Students hold this robot pendant in one hand or use it lying on a table. Wanted is the rear half of its housing.

Datum: middle of the front face, y toward the top edge, z out of the face.
- Outline: x ±121, y from −79 to 79; between x = 0 and 34 it rises to y = 112.
- The front shell ends at z = −12. Five 2.9 mm tapping screws enter it from behind at (−106, 66), (108, 58), (−106, −63), (106, −63) and (66, 101).
- A key board, 228 by 148 mm, lies with its underside at z = −11.6 and needs support under the keys near its sides and lower edge.
- Enabling switch for a 22 mm hole, 18 mm deep, at (−90, 40), facing backward.
- M12 cable gland in the right edge, at y = −46, z = −20.5.
- Two rubber plugs for 5 mm holes in the lower edge, at x = 85 and 97, z = −20.
- On the table the face leans 16°, its middle 69 mm up. A 50 N push on the stop button at (90, 85) mustn't tip it.
- 100 a year, no mould.

Without a mould, sintered PA12 suits this shape; it is painted afterwards. Walls are 2.5 mm, and about 3 mm in the grip's sloping sides. The body ends at z = −35, so the enabling switch stops about 5 mm short of the key board.

The hand grip is a hollow hump, 136 by 124 mm at the body. It narrows to a flat foot of 108 by 92 mm, cut at 16° to lie on the table.

The stop button sits 36 mm to the side of that foot, and a push there would tip the pendant. A hollow leg under the button, tapering from 28 mm toward 20, takes the push to the table. It ends 0.6 mm short, so that the grip alone carries the pendant and nothing rocks.

Five pillars take the screws, with their heads sunk to z = −17. Six more posts of 5 mm hold up the board. The lower edge also has two 5 mm holes.

The model, in CadQuery:

```python
"""Pendant back."""

import cadquery as cq

GLAND_HOLE = {12: 12.4, 16: 16.4, 32: 32.5}
DEVICE_HOLE = 22.3
FIXTURE_HOLE = 5  # two holes in the lower edge, closed with rubber plugs
CABINET_H = 620
CABINET_Z = 90
TABLE_Z = CABINET_Z + CABINET_H
BOARD_T = 1.6
PENDANT_AT = (-300, -71, TABLE_Z + 69)
PENDANT_TILT = 16
PENDANT, PENDANT_HEAD, PENDANT_WALL, PENDANT_SEAM = (242, 158, 35, 20), (0, 34, 112), 2.5, 12
SCREEN_DEPTH = 4
SCREEN_MODULE = (168, 121, 6)
PENDANT_SCREWS, HEAD_SCREW = [(-106, 66), (108, 58), (-106, -63), (106, -63)], (66, 101)
KEY_POSTS = [(x, y) for x in (-108, 104) for y in (-22, 24)] + [(-48, -69), (2, -69)]
PENDANT_GRIP = (-90, 40)
PENDANT_GLAND = (-46, -20.5)
HUMP, HUMP_FOOT = (136, 124), (108, 92)
PENDANT_LEG_AT, PENDANT_LEG, LEG_GAP = (95, 91), (28, 20), 0.6  # under the stop button
PENDANT_PORTS = [(85, -20), (97, -20)]


def rods(points, d, start, end):
    """Upright cylinders from one height to another."""
    return cq.Workplane("XY", origin=(0, 0, start)).pushPoints(points).circle(d / 2).extrude(end - start)


KEY_BOARD_Z = -SCREEN_DEPTH - SCREEN_MODULE[2] - BOARD_T
PENDANT_SEAT = -PENDANT_SEAM - 5


def pendant_outline(inset=0):
    (width, depth, _, corner), (start, shoulder, end) = PENDANT, PENDANT_HEAD
    x, y = width / 2, depth / 2
    points = [(-x, -y), (x, -y), (x, end), (shoulder, end), (start, y), (-x, y)]
    face = cq.Face.makeFromWires(cq.Wire.makePolygon([cq.Vector(*p) for p in points], close=True))
    outline = face.fillet2D(corner, face.Vertices()).outerWire()
    return outline.offset2D(-inset)[0] if inset else outline


def pendant_body(inset=0):
    """Both shells together, or the room inside them."""
    return (
        cq.Workplane("XY")
        .add(pendant_outline(inset))
        .toPending()
        .extrude(2 * inset - PENDANT[2])
        .faces("|Z")
        .edges()
        .fillet(6 - inset)
        .translate((0, 0, -inset))
    )


def pendant_table(inset=0):
    """The table's face, as the pendant sees it."""
    tilt = cq.Location((0, 0, 0), (1, 0, 0), -PENDANT_TILT)
    return tilt * cq.Location((0, 16, TABLE_Z - PENDANT_AT[2] + inset))


def pendant_leg(inset=0):
    """In line with the stop button, whose push it takes to the table. It ends just short of the grip's foot, so that the pendant doesn't rock."""
    root, foot = PENDANT_LEG
    height = inset + 0.5 - PENDANT[2] + 110
    leg = cq.Solid.makeCone(foot / 2 - inset, root / 2 - inset, height, cq.Vector(*PENDANT_LEG_AT, -110))
    below = cq.Workplane(cq.Plane(pendant_table(inset + LEG_GAP))).rect(600, 600).extrude(-100)
    return cq.Workplane(obj=leg).cut(below)


def pendant_hump(inset=0):
    """The grip underneath, whose flat end lies on the table."""
    root, foot = [
        cq.Sketch().rect(w - 2 * inset, d - 2 * inset).vertices().fillet(24 - inset)
        for w, d in (HUMP, HUMP_FOOT)
    ]
    top = cq.Location((0, 0, inset + 0.5 - PENDANT[2]))
    return cq.Workplane("XY").placeSketch(root.moved(top), foot.moved(pendant_table(inset))).loft()


screws, floor = PENDANT_SCREWS + [HEAD_SCREW], 1 - PENDANT[2]

shell = pendant_body().union(pendant_hump()).union(pendant_leg())
shell = (
    shell.cut(pendant_body(PENDANT_WALL))
    .cut(pendant_hump(PENDANT_WALL))
    .cut(pendant_leg(PENDANT_WALL))
    .cut(cq.Workplane("XY", origin=(0, 0, -PENDANT_SEAM)).rect(300, 300).extrude(PENDANT_SEAM + 10))
)

for points, d in ((screws, 10.5), (KEY_POSTS, 5)):
    shell = shell.union(rods(points, d, floor, PENDANT_SEAT + 2).intersect(pendant_body(1)))
    shell = shell.union(rods(points, min(d, 7), PENDANT_SEAT, KEY_BOARD_Z))

shell = shell.cut(rods(screws, 3.4, -40, 0.5)).cut(rods(screws, 6.6, PENDANT_SEAT - 30, PENDANT_SEAT))

grip = rods([PENDANT_GRIP], DEVICE_HOLE + 0.2, floor - 5, floor + 3.5)
gland = (
    cq.Workplane("YZ", origin=(PENDANT[0] / 2 - 4, 0, 0))
    .center(*PENDANT_GLAND)
    .circle(GLAND_HOLE[12] / 2)
    .extrude(5)
)
ports = (
    cq.Workplane("XZ", origin=(0, -PENDANT[1] / 2 - 0.5, 0))
    .pushPoints(PENDANT_PORTS)
    .circle(FIXTURE_HOLE / 2)
    .extrude(-(PENDANT_WALL + 1.5))
)

result = shell.cut(grip).cut(gland).cut(ports)
```
